- Holds a leg brace to the front of a right shin, and joins two knee hinges above to two struts below.
- Datum: the shell's middle, at knee-pin height. Hinges, rods and struts lie in one plane across the leg.
- Hinge pins: 52 mm to the outer side, 78 mm to the inner. The round hinge bodies, 16 mm across, end 49 mm from their pins. Going down, the outer one leans 3° outward and the inner one 15° inward.
- Strut studs seat 136.5 mm down, 57.5 mm outer and 53.5 mm inner.
- An 8 mm steel rod joins each hinge to its stud. It runs upright 49 mm from the middle, between 82 and 105 mm down.
- Shin with its 5 mm pad: 42.5 mm radius at 105 mm down, widening upward by 2°.
- A strap, 25 × 1.5 mm, pulls back from both sides about 100 mm down.
- Kneecap: keep the front lower than 58 mm down.
- Loads: 245 N up each strut; 302 N down on the outer hinge, 188 N on the inner.
- Sweat, knocks. 2,000 a year.

The rods take the load from hinge to stud. The shell holds them in place, passes 302 − 245 = 57 N from side to side, and spreads the strap's pull over the shin.

A shape that flows from a curved plate into two round arms suits injection moulding, and 2,000 a year pays for the tool. PA6-GF30 is stiff enough in a 3.5 mm wall. The rods are moulded in: they lie in the parting plane, and the curved plate ends 1 mm behind it, so front and inside draw apart with at least 1.5° of draft. The arms' flat ends have none: they stay square to the rods, and reach no more than 8 mm from the parting plane.

Each arm is 16 mm round at the top, where the hinge body seats on it, and 11 mm at the stud. Where arms and plate merge, hollows in the back keep the wall even and limit sink marks.

Slots of 4 × 26.5 mm take the strap, each with a bead along its front edge against the pull. They run crosswise to the draw, so the tool needs a slide on each side. Two windows, 17 × 16 mm, open the front. Between the arms the upper edge stays about 63 mm down or lower, clear of the kneecap.

The part in FreeCAD (millimetres):

```python
"""Calf shell. The origin is the brief's datum, with z up and the front toward -y.

KNEE_X, CALF_X and UPPER_BALL count from the middle between the struts, and UPPER_BALL's height from the floor.
The forks are the round hinge bodies, and the cores are the steel rods.
"""

import FreeCAD as App
import Part
from FreeCAD import Vector
import math

KNEE_X = 15  # the knee's middle lies inward of the shin's
KNEE_HALF = 65  # half the distance between the knee pins
OUTER, INNER = SIDES = (-1, 1)
LEAN = {OUTER: 3, INNER: 15}  # the forks lean toward +x; both pins stay on the knee axis
UPPER_BALL = (55.5, 367.5)  # x, z
WALL = 3.5
DRAFT = 1.5
RIM_R = 1.5
SHELL_BACK = 1  # the shells end just behind the middle of the uprights
CALF_X = 2
CALF_CONE = (42.5, -105, 2)
CALF_TOP = [(-54, -68), (-34, -65), (-4, -68), (28, -63), (54, -66)]
CALF_HEM = [(-54, -126), (-4, -131), (54, -123)]
CALF_WINDOW = (24, -98, 17, 16, 6)
STUD_Z = -136.5  # where the upper ball studs seat
ARM_ROWS = {
    OUTER: [(STUD_Z, 52, 63, 57.5, 5.5, 5.5), (-131, 50, 63.6, 56, 6.5, 6), (-126, 36, 64, 39, 15.5, 6), (-122, 36, 63.7, 38.5, 16.5, 6), (-116, 37, 60.8, 41, 12.5, 6), (-106, 37, 55.3, 40, 10, 6.2),
            (-82, 37, 55.2, 40, 11, 6.2), (-72, 36, 57.4, 39, 14, 6.3), (-66, 39, 59.6, 44, 10, 6.7), (-58, 46.5, 62.3, 54, 7.8, 7.8), (-45, 46.4, 62.4, 54.4, 8, 8)],
    INNER: [(STUD_Z, 48, 59, 53.5, 5.5, 5.5), (-130, 46.5, 59.6, 53, 6, 6), (-123, 36, 60.1, 39, 14.5, 6), (-116, 37, 58.2, 41, 12.5, 6), (-106, 37, 55.6, 40, 10, 6.2),
            (-84, 37, 55.2, 40, 11, 6.2), (-74, 35, 59, 37, 15, 6.3), (-67, 35, 64, 38, 16.5, 6.5), (-61, 49, 68.3, 57, 8.5, 7.5), (-54, 55.2, 71.7, 63.4, 8, 8), (-42, 58.4, 75, 66.7, 8, 8)]}
ARM_HOLLOWS = {OUTER: [(42, -123, 7.8, 16, -31, 9), (40, -68, 5.6, 14, 15, 9)], INNER: [(40, -121, 6.6, 15, -18, 8.5), (41.5, -64, 8.4, 18, 31, 11.3)]}
RIM_BEAD = (4, 1.5)  # radius and height of the bead before a strap slot
CORE_D, CORE_BEND_R = 8, 12
CORE_KNEE = 56  # first bend, along the fork from the knee pin
CORE_HALF = 49  # the straight run, from the calf's middle
CORE_BENDS_Z = (-78, -109, -123)
FORK_L = 49
PLUNGER_FOOT = 13
KNEE_SPRING = dict(outer=12, wire=3, free_length=30, fitted_length=27.6)  # JIS B 5012 die spring: 89 N straight, 350 N fully bent
PLUG_FLOOR = 1.4
PLUG_L = FORK_L - PLUNGER_FOOT - KNEE_SPRING["fitted_length"]
STRAP_SLOT = (4, 26.5)
CALF_LIE = (-11.5, -101, -12, -2, 46)


def tan(degrees):
    return math.tan(math.radians(degrees))


def polar(r, degrees):
    return Vector(r * math.cos(math.radians(degrees)), r * math.sin(math.radians(degrees)), 0)


def frame(origin, x_dir, z_dir):
    """The placement with its x and z axes along the given directions."""
    return App.Placement(origin, App.Rotation(x_dir, z_dir.cross(x_dir), z_dir, "ZXY"))


def rounded_rectangle(width, height, corner, z):
    x, y = width / 2 - corner, height / 2 - corner
    edges, last = [], Vector(width / 2, -y, z)
    for i, centre in enumerate((Vector(x, y, z), Vector(-x, y, z), Vector(-x, -y, z), Vector(x, -y, z))):
        a, b, c = (centre + polar(corner, 90 * i + turn) for turn in (0, 45, 90))
        edges += [Part.makeLine(last, a), Part.Arc(a, b, c).toShape()]
        last = c
    return Part.Wire(edges)


def drafted_opening(width, height, corner, depth):
    """A rounded rectangle that widens with draft along z."""
    grow = depth * tan(DRAFT)
    return Part.makeLoft([rounded_rectangle(width, height, corner, 0),
                          rounded_rectangle(width + 2 * grow, height + 2 * grow, corner + grow, depth)], True, True)


def rounded_route(points, radius):
    """The route along a polyline whose corners are bent to one radius."""
    edges, last = [], points[0]
    for a, b, c in zip(points, points[1:], points[2:]):
        u, v = (b - a).normalize(), (c - b).normalize()
        half = u.getAngle(v) / 2
        inward = (v - u).normalize()
        start, end = b - u * (radius * math.tan(half)), b + v * (radius * math.tan(half))
        middle = b + inward * (radius / math.cos(half) - radius)
        edges += [Part.makeLine(last, start), Part.Arc(start, middle, end).toShape()]
        last = end
    return Part.Wire(edges + [Part.makeLine(last, points[-1])])


def cone_r(cone, z):
    return cone[0] + (z - cone[1]) * tan(cone[2])


def leg_room(cone, grow=0.0, back=60):
    """The leg's room in a shell: a cone in front, opening to the back with draft."""
    wires = []
    for z in (cone[1] - 100, cone[1] + 100):
        r = cone_r(cone, z) + grow
        a = polar(r, -2 * DRAFT)
        b = Vector(a.x + (back - a.y) * tan(2 * DRAFT), back, 0)
        corners = [Vector(s * p.x, p.y, z) for s, p in ((1, a), (1, b), (-1, b), (-1, a))]
        arc = Part.Arc(corners[3], Vector(0, -r, z), corners[0]).toShape()
        wires.append(Part.Wire([arc, *(Part.makeLine(p, q) for p, q in zip(corners, corners[1:]))]))
    return Part.makeLoft(wires, True, True)


def shell_wall(cone, top, hem, window):
    """The curved wall with its outline and two windows, all drafted toward the front."""
    def outline(y):
        lines = []
        for line, way in ((top, 1), (hem, -1)):
            points = [Vector(x, y, z + way * y * tan(DRAFT)) for x, z in line]
            curve = Part.BSplineCurve()
            curve.interpolate(points)
            lines.append((curve.toShape(), points[0], points[-1]))
        (a, a_start, a_end), (b, b_start, b_end) = lines
        return Part.Wire([a, Part.makeLine(a_end, b_end), b, Part.makeLine(b_start, a_start)])

    x, z, width, height, corner = window
    wall = leg_room(cone, WALL, SHELL_BACK)
    wall = wall.common(Part.makeLoft([outline(10), outline(-80)], True, True))
    wall = wall.cut(leg_room(cone))
    depth = math.sqrt(cone_r(cone, z) ** 2 - (x + width / 2) ** 2) - 5
    for side in SIDES:
        place = frame(Vector(side * x, -depth, z), Vector(1, 0, 0), Vector(0, -1, 0))
        wall = wall.cut(drafted_opening(width, height, corner, 35).transformed(place.toMatrix()))

    def on_rim(e):
        middle = (e.FirstParameter + e.LastParameter) / 2
        points = [e.valueAt(t) for t in (e.FirstParameter, middle, e.LastParameter)]
        skin = all(abs(math.hypot(p.x, p.y) - cone_r(cone, p.z) - WALL) < 0.3 for p in points)
        return skin and not (e.Length > 40 and abs(e.tangentAt(middle).z) > 0.9)

    rim = [e for e in wall.Edges if on_rim(e)]
    return wall.makeFillet(RIM_R, rim)


def eased(rows, count=36):
    """Rows at even heights, on curves through the given ones that never overshoot."""
    rates = [[(v - u) / (b[0] - a[0]) for u, v in zip(a, b)] for a, b in zip(rows, rows[1:])]
    slopes = [rates[0], *([2 * p * q / (p + q) if p * q > 0 else 0 for p, q in zip(a, b)] for a, b in zip(rates, rates[1:])), rates[-1]]
    for i in range(count + 1):
        z = rows[0][0] + (rows[-1][0] - rows[0][0]) * i / count
        k = sum(z > r[0] for r in rows[1:-1])
        h = rows[k + 1][0] - rows[k][0]
        t = (z - rows[k][0]) / h
        yield [(1 + 2 * t) * (1 - t) ** 2 * a + t * (1 - t) ** 2 * h * p + t * t * (3 - 2 * t) * b + t * t * (t - 1) * h * q for a, b, p, q in zip(rows[k], rows[k + 1], slopes[k], slopes[k + 1])]


def upright(rows, side):
    """A round arm that flows into the shell's wall."""
    wires, k = [], 0.552  # a quarter circle's handle
    for z, inside, outside, nose, front, back in eased(rows):
        crest, reach = max((inside + outside) / 2, outside - 1.2 * back), k * min(front, back)
        slim = ((outside - crest) / (crest - inside)) ** 2
        quarters = [[(inside, 0), (inside, -k * front), (nose - k * (nose - inside), -front), (nose, -front)],
                    [(nose, -front), (nose + k * slim * (outside - nose), -front), (outside, -reach), (outside, 0)],
                    [(outside, 0), (outside, k * back), (crest + k * (outside - crest), back), (crest, back)],
                    [(crest, back), (crest - k * (outside - crest), back), (inside, k * back * slim), (inside, 0)]]
        edges = []
        for q in quarters:
            curve = Part.BezierCurve()
            curve.setPoles([Vector(side * x, y, z) for x, y in q])
            edges.append(curve.toShape())
        wires.append(Part.Wire(edges))
    return Part.makeLoft(wires, True, False, False, 8)


def strap_place(lie):
    return App.Placement(Vector(0, lie[0], lie[1]), App.Rotation(Vector(1, 0, 0), lie[2]) * App.Rotation(Vector(0, 1, 0), lie[3]))


def slot_plane(lie, side):
    """In the middle of a strap's slot, looking out of the shell."""
    origin = strap_place(lie).multVec(Vector(side * lie[4], 0, 0))
    return frame(origin, App.Rotation(Vector(1, 0, 0), lie[2]).multVec(Vector(0, 1, 0)), Vector(side, 0, 0))


def strap_slot(lie, side):
    place = slot_plane(lie, side) * App.Placement(Vector(0, 0, -9), App.Rotation())
    return drafted_opening(*STRAP_SLOT, 1.5, 22).transformed(place.toMatrix())


def slot_bead(cone, lie, side):
    """The bead that stiffens a slot's front edge."""
    r, height = RIM_BEAD
    ends = [slot_plane(lie, side).multVec(Vector(-STRAP_SLOT[0] / 2 - 0.4, way * STRAP_SLOT[1] / 2, 0)) for way in SIDES]
    a, b = (Vector(side * math.sqrt((cone_r(cone, p.z) + WALL + height - r) ** 2 - p.y ** 2), p.y, p.z) for p in ends)
    length = (b - a).Length
    bead = Part.makeCylinder(r, length, Vector(0, 0, -length / 2))
    bead = bead.makeFillet(0.9 * r, [e for e in bead.Edges if isinstance(e.Curve, Part.Circle)])
    place = frame((a + b) * 0.5, (b - a).cross(Vector(0, 1, 0)), b - a)
    return bead.transformed(place.toMatrix()).cut(leg_room(cone, WALL / 2))


def fork_place(side):
    """In the calf shell's frame."""
    return App.Placement(Vector(KNEE_X - CALF_X + side * KNEE_HALF, 0, 0), App.Rotation(Vector(0, 1, 0), LEAN[side]))


def core_route(side):
    """From inside the hinge body, 42 mm from its pin, down to the strut's stud."""
    top = [fork_place(side).multVec(Vector(0, 0, -a)) for a in (FORK_L - PLUG_L + PLUG_FLOOR, CORE_KNEE)]
    stud_x, run_x = side * UPPER_BALL[0] - CALF_X, side * CORE_HALF
    bends = [Vector(x, 0, z) for x, z in zip((run_x, run_x, stud_x), CORE_BENDS_Z)]
    return rounded_route([*top, *bends, Vector(stud_x, 0, STUD_Z)], CORE_BEND_R)


def core_rod(side):
    path = core_route(side)
    first = path.Edges[0]
    place = frame(first.valueAt(first.FirstParameter), Vector(0, 1, 0), first.tangentAt(first.FirstParameter))
    profile = Part.Wire(Part.makeCircle(CORE_D / 2).transformed(place.toMatrix()))
    return path.makePipeShell([profile], True, False)


def arm_hollows(side):
    """They keep the wall even where an arm flows into the shell."""
    hollows = []
    for x, z, half_width, half_height, tilt, depth in ARM_HOLLOWS[side]:
        s, c = math.sin(math.radians(tilt)), math.cos(math.radians(tilt))
        along, across = Vector(-s, 0, -side * c), Vector(side * c, 0, -s)
        wires = []
        for y, share in ((depth, 1.1), (0, 1), (-depth / 2, 0.9), (-depth, 0.5)):
            centre = Vector(side * x, y, z)
            ellipse = Part.Ellipse(centre + along * (half_height * share), centre + across * (half_width * share), centre)
            wires.append(Part.Wire(ellipse.toShape()))
        hollows.append(Part.makeLoft(wires, True, False, False, 8))
    return hollows


def calf_moulding():
    shell = shell_wall(CALF_CONE, CALF_TOP, CALF_HEM, CALF_WINDOW)
    for side in SIDES:
        above = Part.makeBox(200, 200, 100, Vector(-100, -100, -FORK_L)).transformed(fork_place(side).toMatrix())
        arm = upright(ARM_ROWS[side], side).cut(above)  # the fork's seat
        arm = arm.cut(leg_room(CALF_CONE, 0.2))
        shell = shell.fuse(arm)
        shell = shell.fuse(slot_bead(CALF_CONE, CALF_LIE, side))
        shell = shell.cut(strap_slot(CALF_LIE, side))
        for hollow in arm_hollows(side):
            shell = shell.cut(hollow)
    return shell


shell = calf_moulding()
for side in SIDES:
    shell = shell.cut(core_rod(side))

result = shell
Part.show(result)
```
